A control box stands on a short arm beside a frame post. We need the piece between arm and post. Datum: the arm's axis, where it meets the post's face.

The post is 60 wide and has two vertical slots, 15 to either side of the axis, which take M6 nuts at any height. The arm's end is 25 wide and 30 high, with four M5 threads, 17 deep, on a 14 mm square. Nothing may stick out behind, where the post's face is flat.

The worst load is a fist on the stop button: 150 N, with a lever of 187 mm about the arm's axis, so 28 N m of twist. The height must stay adjustable on site with the arm fitted. Only twelve a year.

Twist decides this part. Toward the post there is room to spread the screws: four M6 at 15 to the side and 27 up and down, 30.9 mm from the axis, each holding 28,000 / (4 x 30.9) = 227 N by friction. Their countersinks stay 3 mm clear of the arm, so a key reaches them with the arm in place, and the plate slides along the slots.

Toward the arm, the 14 mm square leaves only 9.9 mm of radius, or 707 N a screw. That is about what an M5 holds by friction, so this joint is the weak one and should be tested.

The M5 screws come from behind, countersunk flush with the post's face. The plate is 60 x 76 x 15 mm, of 6061, milled in two set-ups because it is countersunk from both sides, and anodised.

The model, in CadQuery:

```python
"""Arm plate."""

import cadquery as cq

CELL = 30
HALF, POST = CELL / 2, 2 * CELL
ARM_PLATE_H = 76
ARM_PLATE_T = 15
ARM_PLATE_SCREW = 27
ARM_SCREW = 7
BOTH = (-1, 1)
CLEARANCE = {3: 3.4, 4: 4.5, 5: 5.5, 6: 6.6, 8: 9}
SINK = 2  # heads sunk so that screws of stock lengths fill their nuts


def corners(x, y):
    return [(a * x, b * y) for a in BOTH for b in BOTH]


def sunk(size, deeper=0):
    """Clearance hole for a countersunk screw, ISO 10642, whose head lies `deeper` under the face."""
    return dict(diameter=CLEARANCE[size], cskDiameter=round(2.24 * size + 2 * deeper, 2), cskAngle=90)


ARM_PLATE_SCREWS = corners(HALF, ARM_PLATE_SCREW)
ARM_SCREWS = corners(ARM_SCREW, ARM_SCREW)  # from behind the plate; they keep the arm from twisting when the stop button is hit

result = (
    cq.Workplane("XY")
    .box(POST, ARM_PLATE_H, ARM_PLATE_T, centered=(True, True, False))
    .faces(">Z")
    .workplane(origin=(0, 0, 0))
    .pushPoints(ARM_PLATE_SCREWS)
    .cskHole(**sunk(6, SINK))
    .faces("<Z")
    .workplane(origin=(0, 0, 0))
    .pushPoints(ARM_SCREWS)
    .cskHole(**sunk(5))
)
```
